Inside a wet blast cabinet hangs a rubber rinse nozzle on a hose. The operator, in thick gauntlets, takes it up and puts it back many times a day. It needs a fixed place on the front wall.

Datum: the hanging nozzle's axis, at the underside of its collar.
- Nozzle: 24 mm across below the collar, then tapering to 16 mm at its tip, 138 mm down. The collar is 32 mm across and carries the weight.
- Front wall: flat, upright, stainless, 147 mm from the axis toward the operator.
- A glove port begins 53 mm to the right of the axis and must stay free.
- Load: an arm that leans on the holder, 100 N downward at the axis.
- Water, glass bead and bare rubber sleeves touch it, so no sharp corners at the free end.

We build 40 cabinets a year, with one holder each.

A shelf with a hole is the easiest thing to find with a gauntlet: the nozzle drops in tip first and hangs by its collar. The holder is a strip of 304 stainless, 44 mm wide and 6 mm thick, laser-cut and folded once.

The hole is 24.5 mm, half a millimetre over the nozzle and well under its 32 mm collar. The strip runs 25 mm past the hole's centre, and its two free corners are rounded to 15 mm for the sleeves' sake. At 22 mm to each side of the axis it leaves 31 mm to the glove port.

The other end turns down the wall for 90 mm, with an inside radius of 12 mm. This foot gives long welds to hold the leaning load.

That load sets the thickness. At the wall, 100 N x 147 mm / 264 mm³ = 56 MPa. A 3 mm strip would see four times as much, 223 MPa, which is about the yield point of 304.

The part in build123d (millimetres):

```python
"""Rinse holder."""

import math
from build123d import *

SHEET = 3
SEAM_GAP = 0.3
RINSE_GUN_AT = (-590, 150, 1160)
RINSE_GUN_D = 24
RINSE_HOLDER = (44, 25, 90)
RINSE_HOLDER_T, RINSE_HOLDER_R = 6, 12


def tan(degrees):
    return math.tan(math.radians(degrees))


BOTH = (-1, 1)
UP = (Align.CENTER, Align.CENTER, Align.MIN)
CUT = Mode.SUBTRACT


def normal_of(corners):
    return sum((a.cross(b) for a, b in zip(corners, corners[1:] + corners[:1])), Vector()).normalized()


def inset(corners, amounts):
    """A flat polygon with each side moved inward by its own amount."""
    normal, moved = normal_of(corners), []
    for k, here in enumerate(corners):
        a, b = normal.cross(here - corners[k - 1]).normalized(), normal.cross(corners[(k + 1) % len(corners)] - here).normalized()
        c = a.dot(b)
        moved.append(here + (a * (amounts[k - 1] - c * amounts[k]) + b * (amounts[k] - c * amounts[k - 1])) / (1 - c * c))
    return moved


def folded(faces, side, t, r):
    """Sheet metal from the sharp-cornered faces of one of its sides. The metal lies toward `side` of the first face; each further
    face is bent, with inside radius r, from the first that shares an edge with it. Other shared edges are corner seams."""
    faces = [[Vector(p) for p in face] for face in faces]
    sides = lambda face: list(zip(face, face[1:] + face[:1]))
    if normal_of(faces[0]).dot(Vector(side)) < 0:
        faces[0].reverse()
    setbacks, bends = [[0] * len(face) for face in faces], []
    for i, face in enumerate(faces[1:], 1):
        shared = [(j, k, edge) for j in range(i) for k, edge in enumerate(sides(faces[j])) if edge in sides(face) or edge[::-1] in sides(face)]
        if shared[0][2] in sides(face):
            face.reverse()
        for j, k, edge in shared:
            setbacks[j][k] = setbacks[i][sides(face).index(edge[::-1])] = SEAM_GAP
        j, k, edge = shared[0]
        m, n0, n1 = sides(face).index(edge[::-1]), normal_of(faces[j]), normal_of(face)
        along = (edge[1] - edge[0]).normalized()
        to_centre = -r if n0.cross(n1).dot(along) > 0 else r + t
        setbacks[j][k] = setbacks[i][m] = abs(to_centre) * tan(n0.get_angle(n1) / 2)
        bends.append((j, k, i, m, n0, n1, along, to_centre))
    flats = [inset(face, amounts) for face, amounts in zip(faces, setbacks)]
    solids = [Solid.extrude(Face(Wire.make_polygon(flat)), normal_of(flat) * t) for flat in flats]
    for j, k, i, m, n0, n1, along, to_centre in bends:
        (a, b), (d, c) = sides(flats[j])[k], sides(flats[i])[m]
        start, end = max(0, (c - a).dot(along)), min((b - a).dot(along), (d - a).dot(along))
        centre = a + along * start + n0 * to_centre
        near, far = ([centre + n * (depth - to_centre) for n in (n0, (n0 + n1).normalized(), n1)] for depth in (0, t))
        rim = Wire([Edge.make_three_point_arc(*near), Edge.make_line(near[2], far[2]), Edge.make_three_point_arc(*far[::-1]), Edge.make_line(far[0], near[0])])
        solids.append(Solid.extrude(Face(rim), along * (end - start)))
    return solids[0].fuse(*solids[1:], tol=1e-4) if bends else solids[0]


def strip(lines, side, t, r):
    """Sheet metal bent along parallel lines, each given by its two ends."""
    return folded([a + b[::-1] for a, b in zip(lines, lines[1:])], side, t, r)


def round_bar(d, z0, z1, at=((0, 0),), mode=Mode.ADD):
    """Feature: a cylinder from z0 to z1 at each place."""
    with Locations(*at):
        with Locations((0, 0, z0)):
            Cylinder(d / 2, z1 - z0, align=UP, mode=mode)


def bore(d, z0, z1, at=((0, 0),)):
    """Feature: a hole from z0 to z1 at each place."""
    round_bar(d, z0, z1, at, CUT)


root, (wide, nose, foot) = SHEET - RINSE_GUN_AT[1], RINSE_HOLDER
lines = [[(side * wide / 2, y, z) for side in BOTH] for y, z in ((nose, 0), (root, 0), (root, -foot))]
with BuildPart() as holder:
    add(strip(lines, (0, 0, -1), RINSE_HOLDER_T, RINSE_HOLDER_R))
    fillet(holder.edges().filter_by(Axis.Z).group_by(Axis.Y)[-1], 15)
    bore(RINSE_GUN_D + 0.5, -RINSE_HOLDER_T, 0)

result = holder.part
```
